Left half of a 500 mm flying wing, 250 g, flown from 10 to 30 m/s. Datum, in mm: x forward from the motor, y left, z up from the chord plane.

1. Whole wing 8.5 dm²; balance x 156, neutral point about 10 behind.
2. Body side: y 33 at x 90, 44 at x 170, 38 at x 235. Its keys, 20 long at x 86 and 190, reach 12 outward; top z 2.4.
3. Spar: 4 mm tube, x 106, z 0.6, to y 180.
4. Servo 20 x 8.5 x 23, lying: axis x 128, z 3.3; arm y 89.5; ears 27 long at y 82. Lead enters the body at x 133.5.
5. Elevon y 57 to 204, 26 chord, 31° up; hinge z -0.5, x 52 at y 57, swept 12°, of 19 mm tape underneath. Its horn, 1.8 thick at y 92.5, dips into the wing's top at full up.
6. Fin 0.5 thick: outer face y 250 at x -15, toed in 4°.
7. Tail, shared with the right half: 17 mm motor plate at x 5, socket 7.8 wide, axis z 5.5. Screw heads stand 2 ahead of the plate, 10.2 across all four.
8. Lift 16 N in pull-outs.
9. 3,000 yearly.

I make the half wing solid, in steam-moulded EPP bead foam: it springs back from knocks, and every pocket can come straight from the tool.

The leading edge is swept 32.5 degrees and the chord falls from 205 mm at the root to 123 along the tip's face. That puts the mean chord's quarter point at x 146, 10 mm behind the balance. Thickness falls from 11 to 5.8 mm, keeping depth at the root, where the 16 N of lift bends most. A load test must prove it with the spar glued in.

The servo drops in from above. Under its pocket the plain wing would leave as little as 1 mm of foam, so a shallow blister makes the floor 3 mm.

Spar slot, key seats, lead channel and motor socket's slot open downward. The elevon's cut-out has a face leaning forward, which gives room for up travel. Behind the body, the wing carries half of the tail cone.

CAD program (build123d, mm):

```python
"""Left wing."""

import functools
import math
from build123d import *

SPAN = 500
DRAFT = 2  # in the pockets of the foam
GLUE = 0.1  # bond line
POD = [(23, 4, 12, -3), (30, 11, 18, -5), (55, 22.5, 25, -9), (90, 32.5, 32.5, -11.5), (130, 39.5, 36, -14), (170, 43, 37.5, -17),
       (205, 42.5, 36.5, -19), (235, 37.5, 32.5, -18.5), (258, 31, 26.5, -15), (273, 25, 20.5, -10), (283, 19.5, 13.5, -7),
       (287, 14, 9.5, -5), (288.5, 9, 6, -3)]
POD_FRAMES = 36
THRUST_Z = 5.5
TAIL_X = 5
TAIL = [(TAIL_X, 8.5), (30, 12), (55, 13)]  # cone that carries the motor: x, radius
ROOT_LAND, ROOT_END = 0.7, 235  # the wing roots follow the body's side at this distance, and turn out at this x
KEY_X, KEY_L, KEY_REACH, KEY_TOP, KEY_R = (86, 190), 20, 12, 2.4, 3  # two keys a side; the wing lies on them, which sets its height and incidence
LEAD_X, LEAD_SWEEP = 262, 32.5  # leading edge, produced to the centre line
HINGE_X, HINGE_SWEEP, HINGE_Z = 64, 12, -0.5  # hinge line, likewise; the trailing edge runs parallel to it
ROOT_Y = 50
AEROFOIL = [(0, 0, 0, 0, 0, 0), (0.01, 1.6, -1.6, 1.2, -1, 0.6), (0.04, 3.4, -2.6, 2.4, -1.3, 1.2), (0.1, 5.2, -3.2, 3.6, -1.4, 1.6),
            (0.2, 7, -3.5, 4.3, -1.3, 2), (0.35, 8, -3, 4.3, -1.1, 2), (0.5, 7.5, -2, 3.8, -0.9, 2.5), (0.65, 5.8, -1.1, 3.1, -0.9, 3.5),
            (0.8, 4, -0.7, 2.6, -0.9, 5), (0.9, 3, -0.7, 2.3, -0.9, 5), (1, 2.2, -0.8, 2.1, -0.9, 0.5)]
RIB_PITCH, RIB_COUNT, FILLET_W = 7, 37, 20
TRAIL_FLARE, LEAD_FLARE, FLARE_Y = 32, 12, (30, 56)  # both edges curve out to meet the body
SPAR_X = 106
SPAR_Z = 0.6
SPAR_D = 4
SPAR_LENGTH = 360
CHANNEL_W, CHANNEL_TOP, CHANNEL_Y = 5, 1, (28, 63)  # for the servo's lead, under the wing; it also lets air into the bay
BLISTER, BLISTER_AT, BLISTER_Z, BLISTER_R = 38, (132, 79), -4, 8  # under the wing, the floor of the servo's pocket
BALANCE_AT, BALANCE_MARK, BALANCE_Z = (156, 53), (3, 12), -2  # a groove under each wing marks the rearmost balance point
ELEVON_Y = (57, 204)
ELEVON_CHORD = 26
ELEVON_T = 3.8
HINGE_GAP, HINGE_BEVEL, END_GAP = 0.5, 0.8, 1  # to each side of the hinge line
TAPE_W = 19
FIN_T = 0.5
FIN_X, FIN_TOE = -15, 4  # its rear edge stands at the full span, and it toes in
ROD_Y = 92.5
ROD_BEND_R = 2
ROD_CROSS = 2
HORN_RELIEF = (10, 4, 2.6)  # in the wing, ahead of the horn: length, width, floor above the hinge
SERVO_X = 128
SERVO_Z = 3.3
SERVO_L, SERVO_W, SERVO_H, SERVO_END = 20, 8.5, 23, 4.5  # sub-micro servo; its axis stands SERVO_END from one end
SERVO_COLLAR = 3
EAR_LENGTH = 27
EAR_AT = 7
EAR_T = 1.2
ARM_SLOT, WELL, WELL_TOP = (18, 6.6), 10, 4  # the well lets the servo's plug through to the channel
HEAD_ROOM = (2.5, 11)
SOCKET_W = 7.8
HINGE_WAY = Vector(-math.sin(math.radians(HINGE_SWEEP)), math.cos(math.radians(HINGE_SWEEP)), 0)
ARM_Y = ROD_Y - ROD_BEND_R - ROD_CROSS / 2
CHANNEL_X = SERVO_X + SERVO_L / 2 - SERVO_END
LOW, HIGH = -30, 50  # below and above all foam


def lead_x(y):
    return LEAD_X - y * math.tan(math.radians(LEAD_SWEEP))


def hinge_x(y):
    return HINGE_X - y * math.tan(math.radians(HINGE_SWEEP))


def across(y):
    """The plane of a rib: sketches on it are drawn in x and z."""
    return Plane.XZ.offset(-y)


def both_sides(half):
    """A closed plan from the points of its left half."""
    return [*((x, -y) for x, y in half), *((x, y) for x, y in reversed(half) if y)]


def even(rows, count):
    """Rows at even steps, on curves that pass through the given ones and never overshoot them."""
    steps = [math.dist(a, b) for a, b in zip(rows, rows[1:])]
    rates = [[(v - u) / h for u, v in zip(a, b)] for a, b, h in zip(rows, rows[1:], steps)]
    slopes = [rates[0], *([2 * p * q / (p + q) if p * q > 0 else 0 for p, q in zip(a, b)] for a, b in zip(rates, rates[1:])), rates[-1]]
    out = []
    for i in range(count):
        s, k = i * sum(steps) / (count - 1), 0
        while k < len(steps) - 1 and s > steps[k]:
            s, k = s - steps[k], k + 1
        t, h = s / steps[k], steps[k]
        out.append([(1 + 2 * t) * (1 - t) ** 2 * a + t * (1 - t) ** 2 * h * p + t * t * (3 - 2 * t) * b + t * t * (t - 1) * h * q
                    for a, b, p, q in zip(rows[k], rows[k + 1], slopes[k], slopes[k + 1])])
    return out


def half_width(x):
    """Of the body with its tail cone, at x."""
    rows = even(POD, POD_FRAMES)
    a, b = next(((a, b) for a, b in zip(rows, rows[1:]) if x < b[0]), rows[-2:])
    return max(a[1] + (b[1] - a[1]) * (x - a[0]) / (b[0] - a[0]), TAIL[0][1])


def rib(y):
    """The wing's section at y, from the trailing edge over the top and back underneath."""
    near, far = FLARE_Y
    nose = lead_x(y) + LEAD_FLARE * min(max(far - y, 0) / (far - near), 1) ** 2
    tail = hinge_x(y) - ELEVON_CHORD - TRAIL_FLARE * (max(far - y, 0) / far) ** 1.3
    out = (y - ROOT_Y) / (SPAN / 2 - ROOT_Y)
    top, under = [], []
    for share, root_top, root_under, tip_top, tip_under, fillet_h in AEROFOIL:
        x = nose + (tail - nose) * share
        swell = fillet_h * min(max(1 - (y - half_width(x)) / FILLET_W, 0), 1.3) ** 2
        top.append(Vector(x, y, root_top + (tip_top - root_top) * out + swell))
        under.append(Vector(x, y, root_under + (tip_under - root_under) * out))
    along = [math.sqrt(row[0]) for row in AEROFOIL]
    skin = Edge.make_spline(top[::-1] + under[1:], parameters=[-t for t in along[::-1]] + along[1:])
    return Wire([skin, Edge.make_line(under[-1], top[-1])])


@functools.cache
def panel():
    """The left wing's loft, from inside the body to beyond the tip."""
    return Solid.make_loft([rib(1 + k * RIB_PITCH) for k in range(RIB_COUNT)])


@functools.cache
def tail_cone():
    with BuildPart() as cone:
        with BuildSketch(Plane(origin=(0, 0, THRUST_Z), x_dir=(1, 0, 0), z_dir=(0, 1, 0))):
            with BuildLine():
                Spline(*TAIL)
                Polyline(TAIL[-1], (TAIL[-1][0], 0), (TAIL_X, 0), TAIL[0])
            make_face()
        revolve(axis=Axis((0, 0, THRUST_Z), (1, 0, 0)))
    return cone.part


@functools.cache
def inside_seam():
    """All that lies between the two wing roots."""
    side = [(x - ROOT_LAND * (x < TAIL[-1][0]), half + ROOT_LAND) for x, half, *_ in even(POD, POD_FRAMES) if x < ROOT_END - 3]
    side.append((ROOT_END, half_width(ROOT_END) + ROOT_LAND))
    with BuildPart() as room:
        with BuildSketch(Plane.XY.offset(LOW)):
            with BuildLine():
                seam = Spline(*both_sides([*side[::-1], (POD[0][0] - 3 * ROOT_LAND, 0)]))
                Polyline(seam @ 1, seam @ 1 + Vector(10, 20), seam @ 1 + Vector(70, 20), seam @ 0 + Vector(70, -20), seam @ 0 + Vector(10, -20), seam @ 0)
            make_face()
        extrude(amount=HIGH - LOW, dir=(0, 0, 1))
    return room.part


def root_keys(gap):
    """The room of the keys, right across the body."""
    with BuildPart() as keys:
        for x in KEY_X:
            with BuildSketch(Plane.XY.offset(KEY_TOP)):
                with Locations((x, 0)):
                    RectangleRounded(KEY_L + 2 * gap, 2 * (half_width(x) + KEY_REACH + gap), KEY_R + gap)
            extrude(amount=LOW - KEY_TOP)
    return keys.part


def fin_plane():
    """The outer face of the left fin, from its rear edge."""
    toe = math.radians(FIN_TOE)
    return Plane(origin=(FIN_X, SPAN / 2, 0), x_dir=(math.cos(toe), -math.sin(toe), 0), z_dir=(-math.sin(toe), -math.cos(toe), 0))


def slot_section(x, width, top):
    """A drafted slot with a round end, open downward."""
    foot = width / 2 + (top - LOW) * math.tan(math.radians(DRAFT / 2))
    with BuildSketch() as section:
        with BuildLine():
            arc = CenterArc((x, top - width / 2), width / 2, 0, 180)
            Polyline(arc @ 1, (x - foot, LOW), (x + foot, LOW), arc @ 0)
        make_face()
    return section.sketch


@functools.cache
def underside_slots():
    """The spar's slot and the servo leads' channels, through wings and centre section."""
    with BuildPart() as slots:
        with BuildSketch(across(0)):
            add(slot_section(SPAR_X, SPAR_D + GLUE, SPAR_Z + SPAR_D / 2))
        extrude(amount=SPAR_LENGTH / 2 + 1, both=True)
        for start in (CHANNEL_Y[1], -CHANNEL_Y[0]):
            with BuildSketch(across(start)):
                add(slot_section(CHANNEL_X, CHANNEL_W, CHANNEL_TOP))
            extrude(amount=CHANNEL_Y[1] - CHANNEL_Y[0], dir=(0, -1, 0))
    return slots.part


@functools.cache
def wing_skin():
    with BuildPart() as skin:
        add(panel())
        add(tail_cone())
        with BuildSketch(Plane.XY.offset(BLISTER_Z / 4)):
            with Locations(BLISTER_AT):
                RectangleRounded(BLISTER, BLISTER, BLISTER_R)
        extrude(amount=BLISTER_Z * 3 / 4, taper=45)
        split(bisect_by=across(GLUE / 2), keep=Keep.BOTTOM)
        split(bisect_by=fin_plane().offset(FIN_T), keep=Keep.TOP)
        add(inside_seam().moved(Location((-GLUE, GLUE, 0))), mode=Mode.SUBTRACT)
    return skin.part


@functools.cache
def wing_top_pockets():
    """Servo pocket, the elevon's cut-out with its bevel, and the horn's relief."""
    inner, outer = ELEVON_Y[0] - END_GAP, ELEVON_Y[1] + END_GAP
    with BuildPart() as pockets:
        with BuildSketch(Plane.XY.offset(SERVO_Z - SERVO_W / 2)):
            with Locations((CHANNEL_X, ARM_Y - (SERVO_H + SERVO_COLLAR) / 2)):
                Rectangle(SERVO_L + 2 * GLUE, SERVO_H - SERVO_COLLAR + 2 * GLUE)
            with Locations((CHANNEL_X, ARM_Y - EAR_AT - EAR_T / 2)):
                Rectangle(EAR_LENGTH + 1, EAR_T + 0.6)
            with Locations((SERVO_X, ARM_Y)):
                Rectangle(*ARM_SLOT)
        extrude(amount=12, taper=-DRAFT / 2)
        with BuildSketch(across(inner)):
            with Locations((hinge_x(inner), HINGE_Z)):
                Polygon((HINGE_GAP, 0), (HINGE_GAP + 2 * HINGE_BEVEL, 2 * ELEVON_T), (-2 * ELEVON_CHORD, 2 * ELEVON_T), (-2 * ELEVON_CHORD, 0), align=None)
        extrude(amount=(outer - inner) / HINGE_WAY.Y, dir=HINGE_WAY)
        with BuildSketch(Plane.XY.offset(HINGE_Z + HORN_RELIEF[2])):
            with Locations((hinge_x(ROD_Y), ROD_Y)):
                RectangleRounded(2 * HORN_RELIEF[0], HORN_RELIEF[1], 1.5)
        extrude(amount=ELEVON_T, taper=-DRAFT)
    return pockets.part


@functools.cache
def wing_under_pockets():
    """Flat land for the hinge tape, room for the mount's socket and the motor screws' heads, the well of the servo's lead, the keys' seats and the balance mark."""
    inner, outer = ELEVON_Y[0] - END_GAP, ELEVON_Y[1] + END_GAP
    with BuildPart() as pockets:
        with BuildSketch(across(inner)):
            with Locations((hinge_x(inner), HINGE_Z)):
                Polygon((-2 * ELEVON_CHORD, 0), (-2 * ELEVON_CHORD, -4), (TAPE_W / 2 + 4.5, -4), (TAPE_W / 2 + 0.5, 0), align=None)
        extrude(amount=(outer - inner) / HINGE_WAY.Y, dir=HINGE_WAY)
        with BuildSketch(Plane.YZ.offset(TAIL_X)):
            add(slot_section(0, SOCKET_W + GLUE, THRUST_Z + (SOCKET_W + GLUE) / 2))
        extrude(amount=POD[0][0] - TAIL_X + 1)  # through to the root's face
        with BuildSketch(Plane.XY.offset(THRUST_Z + HEAD_ROOM[1] / 2)):
            with Locations((TAIL_X, 0)):
                RectangleRounded(2 * HEAD_ROOM[0], HEAD_ROOM[1], 0.5)
        extrude(amount=-HEAD_ROOM[1] - 6)
        with BuildSketch(Plane.XY.offset(WELL_TOP)):
            with Locations((CHANNEL_X, ARM_Y - SERVO_H - WELL / 2 + 2)):
                Rectangle(WELL, WELL)
        extrude(amount=-2 * WELL, taper=-DRAFT)
        add(root_keys(GLUE))
        with BuildSketch(Plane.XY.offset(BALANCE_Z)):
            with Locations(BALANCE_AT):
                Rectangle(*BALANCE_MARK)
        extrude(amount=LOW / 3, taper=-2 * DRAFT)
    return pockets.part


@functools.cache
def make_left_wing():
    with BuildPart() as wing:
        add(wing_skin())
        add(wing_top_pockets(), mode=Mode.SUBTRACT)
        add(wing_under_pockets(), mode=Mode.SUBTRACT)
        add(underside_slots(), mode=Mode.SUBTRACT)
    return wing.part


result = make_left_wing()
```
